We need the large gear of the spur stage that turns a palletizing robot's column. A motor pinion with 20 teeth, module 3, 20° pressure angle and 35 mm width drives it at an axis distance of 156 mm. Peak motor torque is 90 N m.

The gear sits on the reducer's hollow input: a 115.96 mm pilot, 6 mm high, with a flat flange 156 mm across and six M8 threads on a 138 mm circle. Take that flange as datum. The oil room's roof is 28 mm above it, and the room is 396 mm across. A 100 mm cable tube passes through the middle. The gear turns at about 900 rpm in oil. The pinion's teeth are thinned by 0.15 mm, and tolerances of the seats can take up to 0.18 mm of backlash. 600 a year.

The axis distance sets the tooth count: 2 × 156 / 3 − 20 = 84 teeth, a ratio of 4.2. The tip circle is 258 mm.

At peak the teeth carry 90 / 0.030 = 3,000 N. On a 22 mm face that bends them with roughly 100 MPa. Contact pressure on the flanks is the harder duty, so the gear is 16MnCr5, turned from a ring, hobbed and case-hardened. Flanks and bore are ground afterwards.

The 116 mm bore centres the gear on the pilot. Six 9 mm holes take the screws through an 11 mm web. A recess 160 mm across and 11 mm deep sinks their 8 mm heads below the gear's face, which leaves 6 mm to the roof. The teeth are thinned by 0.15 mm as well, so the pair has 0.3 mm of backlash and 0.12 remains at the worst tolerances.

The part in FreeCAD (millimetres):

```python
"""A1 centre gear."""

import math
import FreeCAD as App
import Part
from FreeCAD import Vector

module, wheel, width, web = 3, 84, 22, 11
bore, recess, pcd = 116, 160, 138
clearance = 9  # M8
edge = 0.5
BACKLASH = 0.05  # off the teeth of each gear, in modules: 0.3 mm on A1 and 0.2 on A6, of which the seats' tolerances take 0.18 and 0.15 at most


def around(pcd, n, z=0, first=0.5):
    """Places on a bolt circle; the first lies that share of a pitch from x."""
    angles = [2 * math.pi * (k + first) / n for k in range(n)]
    return [Vector(pcd / 2 * math.cos(a), pcd / 2 * math.sin(a), z) for a in angles]


def toothed(module, teeth):
    """The outline of an involute spur gear of 20 degrees, with a tooth on x."""
    pitch, pressure = module * teeth / 2, math.radians(20)
    base, root, tip = pitch * math.cos(pressure), pitch - 1.25 * module, pitch + module + 0.3

    def half_angle(r):
        roll = math.acos(min(base / r, 1))
        return (math.pi / 2 - BACKLASH) * module / (2 * pitch) + math.tan(pressure) - pressure - math.tan(roll) + roll

    def spot(r, side, tooth):
        angle = 2 * math.pi * tooth / teeth + side * half_angle(r)
        return Vector(r * math.cos(angle), r * math.sin(angle), 0)

    # the root circle lies outside the base circle, so the flanks start at the root
    middle, edges = 0.6 * root + 0.4 * tip, []
    for k in range(teeth):
        edges += [
            Part.Arc(spot(root, -1, k), spot(middle, -1, k), spot(tip, -1, k)).toShape(),
            Part.LineSegment(spot(tip, -1, k), spot(tip, 1, k)).toShape(),
            Part.Arc(spot(tip, 1, k), spot(middle, 1, k), spot(root, 1, k)).toShape(),
            Part.LineSegment(spot(root, 1, k), spot(root, -1, k + 1)).toShape(),
        ]
    return Part.Face(Part.Wire(edges))


# half section of the blank, (radius, z): up the stepped bore, down the outside
outside = module * (wheel + 2)
corners = [
    (bore / 2 + edge, 0),
    (bore / 2, edge),
    (bore / 2, web - edge),
    (bore / 2 + edge, web),
    (recess / 2, web),
    (recess / 2, width - edge),
    (recess / 2 + edge, width),
    (outside / 2 - edge, width),
    (outside / 2, width - edge),
    (outside / 2, edge),
    (outside / 2 - edge, 0),
]
points = [Vector(r, 0, z) for r, z in corners]
half_section = Part.Face(Part.makePolygon(points + points[:1]))
blank = half_section.revolve(Vector(0, 0, 0), Vector(0, 0, 1), 360)
blank.rotate(Vector(0, 0, 0), Vector(0, 0, 1), 180 / wheel)  # the seam falls in a tooth gap

teeth = toothed(module, wheel).translated(Vector(0, 0, -1)).extrude(Vector(0, 0, width + 2))
gear = blank.common(teeth)

holes = [Part.makeCylinder(clearance / 2, web + 2, at) for at in around(pcd, 6, -1)]
gear = gear.cut(holes)

result = gear
Part.show(result)
```
